Background: a pair of bevel gears runs in oil in the side of a welding robot's wrist. This part closes their room.

Requirements, from the tilt axis on the wrist's flat face, x across and z up:
- The room's mouth is 53 mm across, on the axis.
- One gear stands 3.4 mm out of the face, within 20 mm of the axis.
- The face is round, with a radius of 54. Below z -18 its sides taper, to x ±43 at z -38, where it ends.
- M3 threads at (0, 44), (±41.8, 13.6) and (±36, -22).
- A gasket 0.5 mm thick lies on the face.
- A moving hose passes in front, so nothing may stand more than 8 mm off the face, and nothing may catch it.
- Oil inside, spatter outside, IP67.
- 3,000 a year.

The gear needs room inside and the hose limits the height outside. The cover is 6.5 mm high and lies metal on metal. A recess 4 deep and about 59 wide clears the gear by 4 - 3.4 = 0.6 mm and leaves a roof of 2.5.

That is a thin shell with a shaped rim, the same every time, and 3,000 a year pay for a die. So it is die-cast in A380. Only the sealing face is machined, from 0.6 mm of stock, to lie flat on the wrist. The screw holes are drilled.

The outline follows the wrist's face down to z -37. The sides lean in by 12°, which frees the casting from the die. For the hose that is still a wall of 78°, and on a sharp top edge it would catch and chafe. So the top edge of the rim has a radius of 2 mm, and the two lower corners of the outline have one of 4.

Cap heads on top would catch the hose. They lie in round wells 7.5 wide, with 3 mm of metal under each head. A 3 mm head then ends 0.5 below the top. Notches open to the rim would hold less dirt, but their mouths would break the rounded rim with sharp corners. The wells need no slides in the die either, and their top edges have a radius of 1 mm. They are brushed out before the screws are turned.

A rubber gasket alone isn't sure to seal. The two lower screws stand 72 mm apart and the upper ones 52, while the usual rule for a soft gasket under a rim of 6.5 allows 2 x 3 + 6 x 6.5 = 45. More screws would need more threads in the wrist, and sealant on a rubber gasket lets it creep out from under the rim. So an oil-resistant liquid gasket takes the place of the rubber one, and the wrist's designer is asked to leave out the 0.5 mm gasket on the face. It is laid on clean metal in a closed bead inside the screws, and as it cures it bonds to both faces, so it doesn't depend on the screws' pressure between them. It must cure before the oil goes in, and whenever the cover has been off, both faces are cleaned and sealed anew.

CAD program (build123d, mm):

```python
"""Wrist cover.

The origin is on the tilt axis, on the cover's sealing face, which lies on the wrist's face with liquid gasket. Here y is the brief's z, and z points away from the wrist.
"""

import math
from functools import cache
from typing import NamedTuple
from build123d import *

PITCH = {3: 0.5, 4: 0.7, 5: 0.8, 6: 1, 8: 1.25, 10: 1.5, 12: 1.75}
CLEARANCE = {3: 3.4, 4: 4.5, 5: 5.5, 6: 6.6, 8: 9, 10: 11, 16: 18}  # ISO 273, medium
COUNTERBORE = {3: 6.5, 4: 8, 5: 10, 6: 11, 8: 15, 10: 18}
LEAD_IN = 0.5
DRILL_POINT = 140
CHEEK_R = 54
WRIST_Y = (-55, -31)
CHEEK_FOOT = 30
WRIST_RING_Z = (-70, -41)
WRIST_COVER_T = 6.5
WRIST_COVER_EDGE = -37
X, Y, Z = Vector(1, 0, 0), Vector(0, 1, 0), Vector(0, 0, 1)


def facing(origin, way, side=None):
    """A place with its z along way and its x along side."""
    return Plane(origin, x_dir=side or (Y if abs(way.X) > 0.9 else X), z_dir=way).location


def point(place, x=0, y=0, z=0):
    return (place * Pos(x, y, z)).position


def heading(place, way):
    return point(place, *way) - place.position


def polar(radius, angle):
    return radius * math.cos(math.radians(angle)), radius * math.sin(math.radians(angle))


def circle_of(place, diameter, count, start=0, only=None):
    """Points on a bolt circle about the place's z."""
    return [point(place, *polar(diameter / 2, start + 360 * k / count)) for k in only or range(count)]


class Holes(NamedTuple):
    """Like holes. kind: drill, tap, ream, bore (drilled and bored), sink (flat floor), pocket (milled) or seat (bored to H7). cored: what is open before the cut."""
    mouths: list
    out: Vector
    d: float
    depth: float
    kind: str = "drill"
    through: bool = False
    above: float = 0  # metal that stands over the mouth
    cored: float = 0
    fine: float = 0  # pitch of a fine thread

    @property
    def pitch(self):
        return self.fine or PITCH[self.d]

    @property
    def drilled(self):
        """Diameter and depth of the drill that goes before a tap or reamer."""
        if self.kind == "tap":
            return round(self.d - self.pitch + 0.01, 1), self.depth + (0 if self.through else math.ceil(2 * self.pitch))
        return (round(self.d - (0.2 if self.d < 13 else 0.5), 1), self.depth + (0 if self.through else 1)) if self.kind in ("ream", "bore") else (self.d, self.depth)

    def seen_from(self, place):
        return self._replace(mouths=[point(place.inverse(), *p) for p in self.mouths], out=heading(place.inverse(), self.out))

    def threads(self):
        return [{"male": False, "d": self.d, "pitch": self.pitch, "from": p, "to": p - self.out * self.depth} for p in self.mouths]


class Screws(NamedTuple):
    """A screwed joint: points on the tapped face, the way to the heads, and the thickness under them."""
    points: list
    out: Vector
    d: int
    grip: float
    length: float
    standard: str = "ISO4762"

    def at(self, height):
        return [Vector(p) + self.out * height for p in self.points]

    def tapped(self, wall=0, above=0):
        return Holes(self.at(0), self.out, self.d, wall or math.ceil(self.length - self.grip + 1.5 * PITCH[self.d]), "tap", bool(wall), above)

    def clear(self, top=None, bottom=0):
        top = self.grip if top is None else top
        return Holes(self.at(top), self.out, CLEARANCE[self.d], top - bottom, through=True)

    def sunk(self, top):
        return Holes(self.at(top), self.out, COUNTERBORE[self.d], top - self.grip, "sink")


WRIST_COVER_AT = facing((0, WRIST_Y[1], 0), Y, -X)  # its y is the wrist's Z
WRIST_COVER_SCREWS = Screws(circle_of(facing((0, WRIST_Y[1], 0), -Y), 88, 5, 90, (0, 1, 4)) + [Vector(x, WRIST_Y[1], -22) for x in (-36, 36)], Y, 3, 3, 10)


def cut(*groups):
    """Cuts holes from the piece being built."""
    for holes in groups:
        r, (pilot, deep), top = holes.d / 2, holes.drilled, holes.above
        wall = [(r + LEAD_IN, top), (r + LEAD_IN, 0), (r, -LEAD_IN)][not top:] if holes.kind == "seat" else [(r, top)]
        floor = [(0, -holes.depth)]
        if holes.kind in ("drill", "tap", "ream") and not holes.through:
            floor = [(pilot / 2, -holes.depth), (pilot / 2, -deep)] * (deep > holes.depth) + [(0, -deep - pilot / 2 / math.tan(math.radians(DRILL_POINT / 2)))]
        with Locations(*[facing(mouth, holes.out) for mouth in holes.mouths]):
            add(turned(tuple([(0, top), *wall, (r, -holes.depth), *floor])), mode=Mode.SUBTRACT)


@cache
def turned(profile):
    """A solid of revolution about Z from (radius, z) corners."""
    with BuildPart() as solid:
        with BuildSketch(Plane.XZ):
            with BuildLine():
                Polyline(*profile, close=True)
            make_face()
        revolve(axis=Axis.Z)
    return solid.part


def flat_beyond(origin, out):
    """Machines away all that stands beyond a plane."""
    split(bisect_by=Plane(origin, z_dir=out), keep=Keep.BOTTOM)


UP = (Align.CENTER, Align.CENTER, Align.MIN)
DIE_STOCK = 0.6
CORNER_ROUND, RIM_ROUND, WELL_ROUND = 4, 2, 1  # so that the hose catches on nothing


@cache
def cheek_plan(foot):
    """The outline of the wrist's flat face down to foot: a round head over tapering sides, with the lower corners rounded."""
    low = CHEEK_FOOT - 2, WRIST_RING_Z[0] - 5
    x, z = polar(CHEEK_R, math.degrees(math.atan2(low[1], low[0]) + math.acos(CHEEK_R / math.hypot(*low))))  # where the sides touch the head
    with BuildSketch(mode=Mode.PRIVATE) as plan:
        with BuildLine():
            ThreePointArc((x, z), (0, CHEEK_R), (-x, z))
            Polyline((-x, z), (-CHEEK_FOOT + 2, WRIST_RING_Z[0] - 5), (CHEEK_FOOT - 2, WRIST_RING_Z[0] - 5), (x, z))
        make_face()
        with Locations((0, foot)):
            Rectangle(3 * CHEEK_R, CHEEK_R, align=(Align.CENTER, Align.MAX), mode=Mode.SUBTRACT)
        fillet(plan.vertices().group_by(Axis.Y)[0], CORNER_ROUND)
    return plan.sketch.face()


WRIST_COVER_HOLES = [WRIST_COVER_SCREWS.clear().seen_from(WRIST_COVER_AT)]
WRIST_COVER_ROOM, WRIST_COVER_WELL = 58, 7.5


@cache
def wrist_cover_casting():
    with BuildPart() as cover:
        extrude(cheek_plan(WRIST_COVER_EDGE), WRIST_COVER_T, dir=Z, taper=12)
        fillet(cover.edges().group_by(Axis.Z)[-1], RIM_ROUND)
        extrude(cheek_plan(WRIST_COVER_EDGE), DIE_STOCK, dir=-Z, taper=3)
        with Locations((0, 0, -1)):
            Cone(WRIST_COVER_ROOM / 2 + 1, WRIST_COVER_ROOM / 2, WRIST_COVER_T - 1.5, align=UP, mode=Mode.SUBTRACT)
        with Locations(*WRIST_COVER_HOLES[0].mouths):  # the screw heads lie in wells, with 3 degrees of draft
            Cone(WRIST_COVER_WELL / 2, WRIST_COVER_WELL / 2 + 0.35, WRIST_COVER_T, align=UP, mode=Mode.SUBTRACT)
        fillet([e for wire in cover.faces().sort_by(Axis.Z)[-1].inner_wires() for e in wire.edges()], WELL_ROUND)
    return cover.part


with BuildPart() as cover:
    add(wrist_cover_casting())
    flat_beyond((0, 0, 0), -Z)
    cut(*WRIST_COVER_HOLES)

result = cover.part
```
